- Adjustable end stop for the lever of a swivel motor. Datum: motor axis at the housing's rear face; z into the housing, x outward, y along the stop sleeve.
- Stop sleeve: M10 x 1, on the line x29.5, z-8, from y13.5 to y30. It must screw in 4 mm further, with a 3 mm lock nut on its outer end.
- Its elastic buffer, 8.5 mm wide, reaches from y13.5 to y7 and needs 11 mm to bulge.
- Ring groove in the housing: r20.25 to r25, with lips 5 mm thick. An M4 screw at r22.6, 41° from x, pulls a 9 x 9 x 5 mm nut against them with 5 kN. The nut must not turn.
- Lever hub: r13.
- The other stop's block is a mirror image of this one. At full swing the two stand either side of a plane through the axis, 56° from x, and neither may cross it.
- Load along the sleeve: 275 N steady, 780 N at a hard hit.
- Reset often by hirers. Room: r50, z-18.
- 1,500 a year.

Frequent resetting wears threads and brings knocks, so the block is steel, 42CrMo4. Its curved tongues and pocket would take much milling; investment casting gives them directly, and only the M10 x 1 thread and the buffer's room are cut afterwards.

The body is 16 mm high and lies between y9 and y23. That back face leaves room for the lock nut and 4 mm of trim. The front opens to 11 mm round the buffer, and about 9 mm of thread remains behind it.

Two tongues with 0.25 mm of play guide the block round the groove. One stops short of the nut. The other reaches 7.5 mm deep, past the lips, and lies along the nut's side so that it can't turn.

A 3.5 mm pocket in the rear takes out weight and evens the casting's walls, with a boss and a rib left round the thread. The inner side clears the lever's hub by about 1.9 mm.

The model, in build123d:

```python
"""Left stop block."""

import math
from build123d import *

RING_D = 80
RING_BORE, BOSS_D, LIP_T = 50, 40.5, 5
BLOCK_H, BLOCK_FACE, BLOCK_BACK, BLOCK_END, BLOCK_INNER_R, BLOCK_SPAN = 16, 9.5, 23, 37.5, 15, 55.5
CLAMP_R, CLAMP_ANGLE, CLAMP_SEAT = (RING_BORE + BOSS_D) / 4, 41, 10.5
TONGUE_FROM, TONGUE_H, TONGUE_PLAY = 21, 7.5, 0.25
CLAMP_HOLE_D, CLAMP_HEAD_D = 4.5, 8  # cast in
POCKET_WALL, POCKET_DEPTH, SLEEVE_BOSS_D = 1.5, 3.5, 13.4
CLAMP_NUT = (9, 9, 5)
STOP_R = 29.5
STOP_D = 10
STOP_L = 16.5
STOP_OUT = 30
BUFFER_ROOM_D = 11
SLEEVE_TIP = STOP_OUT - STOP_L


def polar(r, angle):
    return r * math.cos(math.radians(angle)), r * math.sin(math.radians(angle))


def half_section(outside, inside):
    """The sketch that is revolved into a turned piece."""
    points = outside + inside[::-1]
    with BuildSketch(Plane.XZ) as sketch:
        Polygon(*[(d / 2, z) for d, z, *_ in points], align=None)
        for d, z, edge in (p for p in points if len(p) == 3):
            corner = sketch.vertices().sort_by_distance((d / 2, z, 0))[0]
            chamfer(corner, edge) if edge > 0 else fillet(corner, -edge)
    return sketch.sketch


def drilled(d, depth):
    """A blind hole down from the origin, with the point of a 140 degree drill."""
    tip = d / 2 * math.tan(math.radians(20))
    return revolve(half_section([(d, -depth), (d, 0)], [(0, -depth - tip), (0, 0)]), Axis.Z, mode=Mode.PRIVATE)


def face_at(z, side):
    """Places holes in an end face that looks into the housing (1) or away from it (-1), at the piece's own x and y."""
    return lambda points: [Pos(x, y, z) * Rot(0 if side > 0 else 180, 0, 0) for x, y in points]


CLAMP_SCREW = polar(CLAMP_R, CLAMP_ANGLE)
BLOCK_HEEL = (BLOCK_BACK / math.tan(math.radians(BLOCK_SPAN)), BLOCK_BACK)
BLOCK_OUTLINE = [polar(BLOCK_INNER_R, BLOCK_SPAN), (12.5, BLOCK_FACE - 0.5), (23.5, BLOCK_FACE), (BLOCK_END, BLOCK_FACE), (BLOCK_END, BLOCK_BACK), BLOCK_HEEL]
threaded = True

buffer_room = drilled(BUFFER_ROOM_D, SLEEVE_TIP - BLOCK_FACE)
with BuildPart() as part:
    with BuildSketch(Plane.XY.offset(-BLOCK_H)) as plan:
        Polygon(*BLOCK_OUTLINE, align=None)
        fillet(plan.vertices(), 0.6)
    extrude(amount=BLOCK_H)
    with BuildSketch(Plane.XY.offset(-BLOCK_H)) as pocket:
        x0, x1, y0, y1 = CLAMP_SCREW[0] + 5.5, BLOCK_END - POCKET_WALL, BLOCK_FACE + POCKET_WALL + 0.3, BLOCK_BACK - POCKET_WALL
        Polygon((x0, y0), (x1, y0), (x1, y1), (x0 - 4, y1), (x0, y1 - 4), align=None)
        fillet(pocket.vertices(), 0.7)
    extrude(amount=POCKET_DEPTH, mode=Mode.SUBTRACT)
    fillet(part.edges().filter_by_position(Axis.Z, POCKET_DEPTH - BLOCK_H - 0.01, POCKET_DEPTH - BLOCK_H + 0.01).filter_by(Axis.Z, reverse=True), 0.6)
    with Locations(Location((STOP_R, (BLOCK_FACE + BLOCK_BACK) / 2, -BLOCK_H / 2), (90, 0, 0))):
        Cylinder(SLEEVE_BOSS_D / 2, BLOCK_BACK - BLOCK_FACE - POCKET_WALL)
        Box(SLEEVE_BOSS_D + 1, BLOCK_H - 1, POCKET_WALL)  # the rib across the pocket
    with BuildSketch():  # two tongues guide the block in the ring groove
        Circle(RING_BORE / 2 - TONGUE_PLAY)
        Circle(BOSS_D / 2 + TONGUE_PLAY, mode=Mode.SUBTRACT)
        Polygon((0, 0), polar(RING_D / 2, TONGUE_FROM), polar(RING_D / 2, BLOCK_SPAN - 0.5), align=None, mode=Mode.INTERSECT)
        with Locations(Location(CLAMP_SCREW, CLAMP_ANGLE)):
            Rectangle(RING_D, CLAMP_HOLE_D + 0.3, mode=Mode.SUBTRACT)
    extrude(amount=TONGUE_H)
    with BuildSketch(Plane.XY.offset(LIP_T - 0.5)):  # room for the clamp nut, which the longer tongue keeps from turning
        with Locations(Location(CLAMP_SCREW, CLAMP_ANGLE) * Pos(0, -CLAMP_NUT[1] / 2 - 0.15)):
            Rectangle(2 * CLAMP_NUT[0], 2 * CLAMP_NUT[1], align=(Align.CENTER, Align.MIN))
    extrude(amount=TONGUE_H, mode=Mode.SUBTRACT)
    with Locations(*face_at(-BLOCK_H, -1)([CLAMP_SCREW])):
        CounterBoreHole(CLAMP_HOLE_D / 2, CLAMP_HEAD_D / 2, BLOCK_H - CLAMP_SEAT)
    if threaded:
        with Locations(Location((STOP_R, BLOCK_BACK, -BLOCK_H / 2), (-90, 0, 0))):
            Hole(STOP_D / 2)
        with Locations(Location((STOP_R, BLOCK_FACE, -BLOCK_H / 2), (90, 0, 0))):
            add(buffer_room, mode=Mode.SUBTRACT)

result = part.part
```
